We need a gear to link a gearmotor to the worm beside it, at equal speed, in a fire monitor's aiming drive. The same gear goes on both shafts, and there are two drives in each product: 800 gears a year.

The shafts are parallel, 63 mm apart and 10 mm in diameter. Measured from the shoulder on the worm shaft, each has a flat from 12 to 21 mm, lying 4 mm from the axis. The case leaves a radius of 34.6 mm round each shaft and 23 mm of length from the shoulder.

Peak torque is 3.4 N m, from a hand on the crank; the motor's current limit gives 3.3. Speed is about 100 rpm, in both directions, greased and sealed in. The gear must come off for service.

Equal speed at 63 mm centres asks for a pitch diameter of 63 mm on both shafts. Module 1.5 with 42 teeth gives exactly that, and a tip diameter of 66 mm, which clears the case by 1.6 mm.

The load is light: 3.4 N m / 31.5 mm = 108 N at the teeth. A face 12 mm wide carries that at about 15 MPa, so plain C45 will do without hardening. The blank is turned and its bore reamed, then the teeth are hobbed on that bore so that they run true. Blackening and the grease keep rust off.

The teeth are thinned by 0.12 mm so that the pair never binds at fixed centres.

A 26 mm hub brings the length to 22 mm and sits over the shaft's flat. An M5 set screw, 17 mm from the toothed end, bears on that flat, so one key releases the gear.

The part in CadQuery (millimetres):

```python
"""Spur gear."""

from math import acos, cos, degrees, pi, radians, sin, tan
import cadquery as cq


def polar(r, angle):
    return (r * cos(radians(angle)), r * sin(radians(angle)))


SPUR_MODULE = 1.5
SPUR_TEETH = 42
SPUR_W = 12
SPUR_L = 22
SPUR_HUB_D = 26
SHAFT_D = 10
SPUR_INSIDE = [(SHAFT_D / 2 + 0.4, 0), (SHAFT_D / 2, 0.4), (SHAFT_D / 2, SPUR_L - 0.4), (SHAFT_D / 2 + 0.4, SPUR_L)]
SPUR_SCREW_D = 5
SPUR_SCREW_DEPTH = 9


def gear_outline(module, teeth, backlash):
    """Involute teeth of 20 degrees, with a tooth on +x."""
    pitch_r = module * teeth / 2
    base_r, root_r, tip_r = pitch_r * cos(radians(20)), pitch_r - 1.25 * module, pitch_r + module

    def half(r):
        pressure = acos(base_r / max(r, base_r))
        return degrees((pi * module / 2 - backlash) / 2 / pitch_r + tan(radians(20)) - radians(20) - tan(pressure) + pressure)

    radii = (root_r, pitch_r, tip_r)
    outline = cq.Workplane("XY")
    for k in range(teeth):
        a = 360 * k / teeth
        rising, falling = ([polar(r, a + side * half(r)) for r in radii] for side in (-1, 1))
        outline = outline.lineTo(*rising[0]) if k else outline.moveTo(*rising[0])
        outline = (
            outline.threePointArc(rising[1], rising[2])
            .lineTo(*falling[2])
            .threePointArc(falling[1], falling[0])
        )
    return outline.close()


hub = (
    cq.Workplane("XY", origin=(0, 0, SPUR_W))
    .circle(SPUR_HUB_D / 2)
    .extrude(SPUR_L - SPUR_W)
    .faces(">Z")
    .edges()
    .chamfer(0.5)
)
bore = (
    cq.Workplane("XZ")
    .polyline([(0, 0), *SPUR_INSIDE, (0, SPUR_L)])
    .close()
    .revolve(360, (0, 0), (0, 1))
)
screw = (
    cq.Workplane("YZ", origin=(SPUR_HUB_D / 2 + 1, 0, (SPUR_W + SPUR_L) / 2))
    .circle(SPUR_SCREW_D / 2)
    .extrude(-(SPUR_SCREW_DEPTH + 1))
)

result = (
    gear_outline(SPUR_MODULE, SPUR_TEETH, 0.12)
    .extrude(SPUR_W)
    .union(hub)
    .cut(bore)
    .cut(screw)
)
```
